- Holds a wire harness on the axis of a robot joint, so that the joint's turning twists the harness and doesn't drag it sideways.
- Datum: the joint's axis, at the level of two standoff tops.
- The standoffs have M3 threads, at x = 32.5 mm, y = ±32.5 mm.
- The harness is 15.5 mm thick and runs along the axis. It is fastened with a common cable tie about 12 mm above the datum.
- The load is only the harness's weight and its twist over ±180°. The tie must not slip along, and the harness must not be squeezed against an edge.
- Dry air inside a closed housing; 1,600 a year.

Two screws to one side and a tie on the axis call for a T-shaped strip with its stem turned up. It is laser cut from 2 mm DC01 steel and bent once, with a 2 mm inside radius, then zinc plated. No tool of its own is needed.

The foot is an 8 mm wide bar across both standoffs. A 10 mm stem runs from its middle toward the axis and turns up into a tongue, 18 mm high. The tongue's face stands 8.75 mm off the axis. The harness has a radius of 7.75 mm, which leaves a gap of 1 mm. The tie goes round harness and tongue together and draws this gap shut, so the bundle sits 1 mm off the axis. As the joint turns, that moves it sideways by 2 mm at most, which the wires easily follow.

Round the 12 mm level the tongue narrows to 7 mm. The tie lies in this waist and can't slide up or down. The harness faces the tongue's flat side, not an edge.

CAD program (build123d, mm):

```python
"""Cable bracket 32."""

from dataclasses import dataclass
from math import cos, radians, sin
from build123d import *

CLEAR = {2.5: 2.9, 3: 3.4, 4: 4.5, 5: 5.5, 6: 6.6, 12: 14}
LEAD_IN = 0.5
BEARING_W = 7
BEARING_SECTION = 6
CAM_HUB = 2.5
LIP = 1.5
HOUSING_WALL = 7
MOTOR_PLATE = 10
HUB_RISE = 6
SPIGOT_H = 1.5
CODE_RING = 5
CODE_HEIGHT = 4.5
CODE_LIFT = 1
READER = (8.5, 26, 4.5)
BRACKET, BRACKET_STEM, TIE_HEIGHT = 2, 10, 12
WINDOW_LAND = 0.5


@dataclass(frozen=True)
class Motor:
    """A frame of frameless motor, with the plate, bearings, brake and encoder that go with it. z = 0 is the back of the motor housing."""

    size: int
    d: float
    gap_d: float
    rotor_bore: float
    coil: float
    journal: float  # rotor shaft
    bore: float
    collar: float
    brake_r: float
    brake_h: float
    brake: int  # its size
    discs: int = 1

    z_bearing = property(lambda m: 0.5 - LIP - BEARING_W)
    z_brake = property(lambda m: -MOTOR_PLATE - m.brake_h)
    z_end = property(lambda m: m.z_brake - CODE_LIFT - CODE_HEIGHT)
    body_r = property(lambda m: m.d / 2 + HOUSING_WALL)
    post_r = property(lambda m: (m.d + HOUSING_WALL) / 2)
    seat_r = property(lambda m: m.journal / 2 + BEARING_SECTION)
    hub_r = property(lambda m: m.journal / 2 + CAM_HUB)
    reader_r = property(lambda m: m.journal / 2 + CODE_RING + LEAD_IN + READER[0] / 2)


@dataclass(frozen=True)
class Sensor:
    """A spoked torque sensor, with its guard tube and the cable bracket over it. z = 0 is the back of its rim.

    Its upright blades carry tilt and thrust, and give under torque; its thin flat webs shear under torque, and give under tilt.
    """

    size: int
    d: float
    pcd: float
    screw: int
    screws: int
    rim_screw: int  # its length
    rim_h: float
    blade: tuple  # thickness, and radius at its roots
    web: tuple  # thickness, width at its waist, and radius of its flanks
    hub_d: float
    hub_pcd: float
    hub_screw: int
    hub_screws: int
    pilot_d: float
    tube: tuple  # diameter and length
    post_r: float
    bundle: float  # of the harness that passes

    z_out = property(lambda s: s.rim_h + HUB_RISE)
    rim_r = property(lambda s: s.pcd / 2 - 2 * s.screw)
    window_r = property(lambda s: (s.hub_d / 2 + s.rim_r) / 2)
    window_w = property(lambda s: s.rim_r - s.hub_d / 2 - 2 * WINDOW_LAND)
    z_relief = SPIGOT_H + 0.5  # the back of hub and spokes
    web_faces = property(lambda s: [(s.z_relief + s.rim_h + way * s.web[0]) / 2 for way in (-1, 1)])
    plug_r = property(lambda s: s.hub_d / 2 + 8)
    tube_bore = property(lambda s: s.tube[0] - 2)


MOTOR_32 = Motor(size=32, d=85, gap_d=63, rotor_bore=51, coil=5.5, journal=40, bore=34, collar=55, brake_r=38, brake_h=13, brake=32)
SENSOR_32 = Sensor(size=32, d=142, pcd=132, screw=5, screws=12, rim_screw=20, rim_h=11, blade=(3.5, 3), web=(0.8, 8, 7), hub_d=78, hub_pcd=64, hub_screw=6, hub_screws=12,
                   pilot_d=46, tube=(32, 136), post_r=MOTOR_32.post_r, bundle=15.5)


def circle(r, count, first=0):
    return [(r * cos(radians(first + 360 * k / count)), r * sin(radians(first + 360 * k / count))) for k in range(count)]


def post_holes(frame):
    """For the standoffs of a cable bracket, and for an earth screw between them."""
    return {"posts": circle(frame.post_r, 1, 45) + circle(frame.post_r, 1, -45), "earth": circle(frame.post_r, 1)}


def bracket_sizes(s):
    """How far along x the foot's holes and the tongue's face lie from the axis."""
    return post_holes(s)["posts"][0][0], s.bundle / 2 + 1


def tongue_outline(start):
    """The tongue, as (height, across): the tie lies in its waist."""
    half = [(start, BRACKET_STEM / 2), (TIE_HEIGHT - 3, BRACKET_STEM / 2), (TIE_HEIGHT - 2, 3.5), (TIE_HEIGHT + 2, 3.5), (TIE_HEIGHT + 3, BRACKET_STEM / 2), (TIE_HEIGHT + 6, BRACKET_STEM / 2)]
    return half + [(z, -y) for z, y in half[::-1]]


def bracket_foot(s):
    reach, face = bracket_sizes(s)
    with BuildSketch() as foot:
        with Locations((reach, 0)):
            SlotCenterToCenter(2 * reach, 8, rotation=90)
            Rectangle(reach - face - 2 * BRACKET, BRACKET_STEM, align=(Align.MAX, Align.CENTER))
        with Locations(*post_holes(s)["posts"]):
            Circle(CLEAR[3] / 2, mode=Mode.SUBTRACT)
    return foot.sketch


s = SENSOR_32

face = bracket_sizes(s)[1]
with BuildPart() as body:
    extrude(bracket_foot(s), BRACKET)
    revolve(body.faces().sort_by(Axis.X)[0], Axis((face + 2 * BRACKET, 0, 2 * BRACKET), (0, 1, 0)), 90)
    with BuildSketch(Plane.YZ.offset(face)):
        Polygon(*((y, z) for z, y in tongue_outline(2 * BRACKET)), align=None)
    extrude(amount=BRACKET, dir=(1, 0, 0))

result = body.part
```
